- Holds up the rear of a robot arm's connection panel and anchors the cables that come down through it.
- Datum: elbow axis and the frame's rim, z = 0; x points along the arm.
- Frame: M4 threads at (21, ±47) mm.
- Panel: underside at z = 128, M4 studs pointing down at (44, ±23). A push switch with a 16 mm body hangs from it at x = 41.
- A 60 mm square motor stands on the elbow axis, up to z = 69.
- Cables: eleven lines in an 18 mm clip and two in a 9 mm clip, each with an M5 screw. They must be laid in sideways, with plugs already fitted.
- Circuit board 52 x 34 mm, holes on 44 x 26 mm; one earth terminal.
- Conduit and harness pull with about 20 N along x.
- 1,500 a year.

Feet at the bottom and studs at the top, 128 mm apart, suit one bent sheet standing just ahead of the motor. The motor's face is at x = 30 and the sheet's back at x = 31. A 70 mm wide cut-out at the bottom splits the foot in two and clears the motor's sides.

I use 2 mm DC01, laser cut, bent and zinc plated. Even if it stood alone, 20 N at the top would give 20 × 126/24 = 105 MPa where the two 18 mm feet bend.

A 42 mm wide window lets the harness through. A 34 mm notch opens it to the top edge, so finished cables drop in from above, and the same notch clears the push switch. A tab 38 mm wide, cut from the window's own sheet, is bent forward at its sill and carries the larger clip. The smaller clip sits on the back.

Holes for pressed-in nuts and standoffs carry clips and board, so those screws need no loose nuts.

The part in CadQuery (millimetres):

```python
"""Harness bracket. Carries the panel, the conduit's load and the harness's clips down to the frame. Heights count from the robot's floor: the frame's rim lies at z = 288."""

import cadquery as cq

CLEAR = {3: 3.4, 4: 4.5, 5: 5.5, 6: 6.6, 8: 9}
SEAM = 288
BIG_MOTOR = dict(side=60, long=82, cap=23, flange=8.5, pilot=50, pcd=70, holes=4, shaft=14, reach=30, socket=12)
SHEET, BEND_R = 2, 2
PANEL_LEVELS = (430, 418, 399)
BRACKET_X, BRACKET_FOOT, BRACKET_STUD, BRACKET_NOTCH = 32, (21, 47), (44, 23), (392, 17)
BRACKET_WAIST, BRACKET_WINDOW = (382, 46), (357, 388, 21)  # height and half width; sill, top and half width of the harness's window
TAB_TOP, TAB_END, TAB_HALF = 364, 51, 19  # bent forward out of the window, for the harness's clip
BOARD_HOLES = (44, 26)
BRAKE_BOARD_Z = 334
ARM_CLIP, J2_CLIP = (18, 17.5, 7.5, 297), (9, 13, 5, 283)
ARM_CLIP_AT, J2_CLIP_AT = (42.5, -6, TAB_TOP), (BRACKET_X - SHEET / 2, 26, 374)  # on their seats, under the bundle's axis


def mirrored(half):
    return [*half, *((x, -y) for x, y in half[::-1])]


def bent(profile, inside, outside, wide):
    """Sheet with a sharp profile in x and z, rounded at the inside and outside corners of its bends."""
    sheet = cq.Workplane("XZ", origin=(0, wide / 2, 0)).polyline(profile).close().extrude(wide)
    for corners, radius in ((inside, BEND_R), (outside, BEND_R + SHEET)):
        for x, z in corners:
            sheet = sheet.edges(cq.selectors.NearestToPointSelector((x, 0, z))).fillet(radius)
    return sheet


def upright(half):
    """A block along x, from the (height, half width) corners of its outline."""
    return cq.Workplane("YZ").polyline([(y, z) for z, y in mirrored(half)]).close().extrude(80)


def drilled(d, points, z):
    """What a drill takes out of the sheet whose upper face lies at z."""
    return cq.Workplane("XY", origin=(0, 0, z)).pushPoints(points).circle(d / 2).extrude(SHEET + 1, both=True)


BRACKET_FEET, BRACKET_STUDS = (mirrored([spot]) for spot in (BRACKET_FOOT, BRACKET_STUD))
ARM_CLIP_SCREW, J2_CLIP_SCREW = ((x, y + clip[1], z) for (x, y, z), clip in ((ARM_CLIP_AT, ARM_CLIP), (J2_CLIP_AT, J2_CLIP)))
CLINCH_HOLE = {3: 4.2, 4: 5.4, 5: 6.4}
BRACKET_TOP = PANEL_LEVELS[1] - SHEET
BRACKET_EARTH = (0, 310)

foot, top, (throat, notch), (sill, lintel, half) = BRACKET_FOOT[1] + 6, BRACKET_STUD[1] + 8, BRACKET_NOTCH, BRACKET_WINDOW
back, front = BRACKET_X - SHEET / 2, BRACKET_X + SHEET / 2
heel, toe = BRACKET_FOOT[0] - 6, BRACKET_STUD[0] + 8

bracket = bent(
    [
        (heel, SEAM), (front, SEAM), (front, BRACKET_TOP - SHEET), (toe, BRACKET_TOP - SHEET),
        (toe, BRACKET_TOP), (back, BRACKET_TOP), (back, SEAM + SHEET), (heel, SEAM + SHEET),
    ],
    inside=[(back, SEAM + SHEET), (front, BRACKET_TOP - SHEET)],
    outside=[(front, SEAM), (back, BRACKET_TOP)],
    wide=2 * foot,
)
bracket = bracket.intersect(upright([(SEAM - 1, foot), (SEAM + 30, foot), BRACKET_WAIST, (BRACKET_TOP - 10, top), (BRACKET_TOP + 1, top)]))
# The harness is laid in from above, through the brake button's notch
bracket = bracket.cut(upright([(sill, half), (lintel, half), (throat, notch), (BRACKET_TOP + 2, notch)]))
bracket = bracket.cut(
    cq.Workplane("YZ", origin=(0, 0, SEAM)).rect(BIG_MOTOR["side"] + 10, 24).extrude(80).edges("|X").fillet(4)
)
bracket = bracket.cut(
    cq.Workplane("YZ", origin=(0, 0, BRAKE_BOARD_Z)).rarray(*BOARD_HOLES, 2, 2).circle(CLINCH_HOLE[3] / 2).extrude(80)
)
bracket = bracket.cut(cq.Workplane("YZ").center(*BRACKET_EARTH).circle(4 / 2).extrude(80))
bracket = bracket.cut(cq.Workplane("YZ").center(*J2_CLIP_SCREW[1:]).circle(CLINCH_HOLE[5] / 2).extrude(80))

tab = bent(
    [
        (back, sill - SHEET), (front, sill - SHEET), (front, TAB_TOP - SHEET),
        (TAB_END, TAB_TOP - SHEET), (TAB_END, TAB_TOP), (back, TAB_TOP),
    ],
    inside=[(front, TAB_TOP - SHEET)],
    outside=[(back, TAB_TOP)],
    wide=2 * TAB_HALF,
)
bracket = (
    bracket.union(tab)
    .cut(drilled(CLINCH_HOLE[5], [ARM_CLIP_SCREW[:2]], TAB_TOP))
    .cut(drilled(CLEAR[4], BRACKET_FEET, SEAM + SHEET))
    .cut(drilled(CLEAR[4], BRACKET_STUDS, BRACKET_TOP))
)

result = bracket
```
